Smooth classroom floors and table tops are where this tyre has to grip. It belongs to a driven wheel of a small robot car, and its rolling diameter is fixed at 68 mm by the car's speed.

Take the wheel's middle plane as zero, positive outwards. The rigid rim is 52 mm in diameter from −8 to +3 mm. A groove round it at zero is 1 mm deep, 3.2 mm wide at the surface and 2.4 mm at the bottom. The car's side wall stands at −13.5 mm. Two screw heads on it reach out to −11.1 mm, and up to 25.1 mm from the wheel's axis. Outwards there is room to +18 mm.

The wheel carries about 4 N and pulls 0.7 N on a ramp. It must go on by hand, without glue, and come off for replacement. It must not mark floors.

We use two on each car, so 6,000 a year.

Grip without black marks points to silicone, pressed in a mould whose segments form the tread.

The tyre is 21 mm wide, which leaves 3 mm to the car's wall. The screw heads there end 0.6 mm short of the tyre. Should the wheel sit further in, they enter its bore, which is 26 mm in radius at the edge and so passes them by 0.9 mm. Its bore is 50.6 mm on a 52 mm rim, a stretch of 2.8%. That holds it without glue and still lets it be pulled on by hand. But the stretch also pushes the tread out by about 0.5 mm: moulded at 68 mm, the tyre would run at about 69 mm on its rim, 1.5% over the fixed diameter. So tread and carcass are moulded 0.5 mm smaller in radius, at 67 mm across the tread, and on its rim the tyre runs at 67 + 2 × 0.5 = 68 mm. A rib 1 mm high drops into the rim's groove and keeps it from creeping sideways. From 3 mm either side of the middle the bore flares, so it starts easily.

The tread has twenty pairs of chevron lugs, 0.7 to 0.9 mm high, parted by a 1.8 mm groove round the middle. They are shallow because the floors are smooth. The surface is slightly crowned, so the wheel runs on its middle and turns on the spot with less scrub. The shoulders are rounded to 2 mm.

CAD program (FreeCAD, mm):

```python
"""Tyre."""

import math

import FreeCAD as App
import Part
from FreeCAD import Vector

ROOT_R = 0.45  # on the edges of the rib's tip
WHEEL_R = 33.5  # as moulded: the stretch over the rim pushes the tread out to 34
TYRE_W = 21
TYRE_SHOULDER_R, TYRE_EDGE, TREAD_DEPTH, SHOULDER_TREAD = 31.7, 2, 0.9, 0.7
LUGS, LUG_L, LUG_SWEEP, LUG_KNEE, CENTRE_GROOVE = 20, 6.8, 3.8, 5.2, 1.8
RIM_R = 26
TYRE_STRETCH = 0.7  # its bore's radius is so much under the rim's
RIM_OUT = 3
BEAD_H, BEAD_ROOT, BEAD_TIP = 1, 3.2, 2.4  # the tyre's rib in the rim's groove

ORIGIN, AXIS = Vector(0, 0, 0), Vector(0, 0, 1)


def segment(points):
    """A line through two points or an arc through three."""
    curve = Part.LineSegment(*points) if len(points) == 2 else Part.Arc(*points)
    return curve.toShape()


def shoulder(r, z, top):
    """Three points of the rounding between the running surface's arc and the flat side at z."""
    rise = top - r
    arc_r = (z**2 + rise**2) / (2 * rise)
    centre = Vector(top - arc_r, 0, 0)
    height = z - TYRE_EDGE
    middle = Vector(centre.x + math.sqrt((arc_r - TYRE_EDGE) ** 2 - height**2), 0, height)
    out = (middle - centre).normalize()
    return [middle + d * TYRE_EDGE for d in (out, (out + AXIS).normalize(), AXIS)]


def rounded(before, corner, after, radius):
    """Three points of the rounding of a corner between two straight lines."""
    a, b = (before - corner).normalize(), (after - corner).normalize()
    inward = (a + b).normalize()
    angle = a.getAngle(b) / 2
    setback = radius / math.tan(angle)
    return [
        corner + a * setback,
        corner + inward * (radius / math.sin(angle) - radius),
        corner + b * setback,
    ]


def ring(top, upper):
    """Revolve a symmetric section, given the lines and arcs of its upper half from the tread to the bore."""
    lower = [[Vector(p.x, 0, -p.z) for p in reversed(points)] for points in reversed(upper)]
    inside = [upper[-1][-1], lower[0][0]]
    tread = [lower[-1][-1], Vector(top, 0, 0), upper[0][0]]
    section = Part.Wire([segment(points) for points in upper + [inside] + lower + [tread]])
    return Part.Face(section).revolve(ORIGIN, AXIS, 360)


half, floor, seat = TYRE_W / 2, WHEEL_R - TREAD_DEPTH, RIM_R - TYRE_STRETCH

# the running surface, which dips into the carcass at the shoulders
r, z = TYRE_SHOULDER_R + SHOULDER_TREAD, half - 0.4
edge = shoulder(r, z, WHEEL_R)
crown = ring(WHEEL_R, [edge, [edge[2], Vector(RIM_R + 2, 0, z)]])
crown = crown.rotated(ORIGIN, AXIS, 180)  # keeps its seam away from the lug

# one chevron
lead = [(LUG_L / 2, CENTRE_GROOVE / 2), (LUG_L / 2 - LUG_SWEEP, LUG_KNEE), (LUG_L / 2 - LUG_SWEEP, half)]
outline = [(y + LUG_SWEEP / 2, z) for y, z in lead]
outline += [(y + LUG_SWEEP / 2 - LUG_L, z) for y, z in reversed(lead)]
points = [Vector(RIM_R + 4, y, z) for y, z in outline]
lug = Part.Face(Part.makePolygon(points + points[:1])).extrude(Vector(WHEEL_R - RIM_R, 0, 0))
lug = lug.common(crown).Solids[0]
pair = [lug, lug.mirror(ORIGIN, AXIS)]

# the carcass
edge = shoulder(TYRE_SHOULDER_R, half, floor)
bore = [(RIM_R, half), (seat, RIM_OUT), (seat, BEAD_ROOT / 2), (seat - BEAD_H, BEAD_TIP / 2)]
rim, seat_out, root, tip = [Vector(r, 0, z) for r, z in bore]
rim_edge = rounded(edge[2], rim, seat_out, 0.6)
tip_edge = rounded(root, tip, Vector(tip.x, 0, -tip.z), ROOT_R)
upper = [
    edge,
    [edge[2], rim_edge[0]],
    rim_edge,
    [rim_edge[2], seat_out],
    [seat_out, root],
    [root, tip_edge[0]],
    tip_edge,
]
tyre = ring(floor, upper)

lugs = [s.rotated(ORIGIN, AXIS, 90 / LUGS + i * 360 / LUGS) for i in range(LUGS) for s in pair]
tyre = tyre.multiFuse(lugs).removeSplitter()

result = tyre
Part.show(result)
```
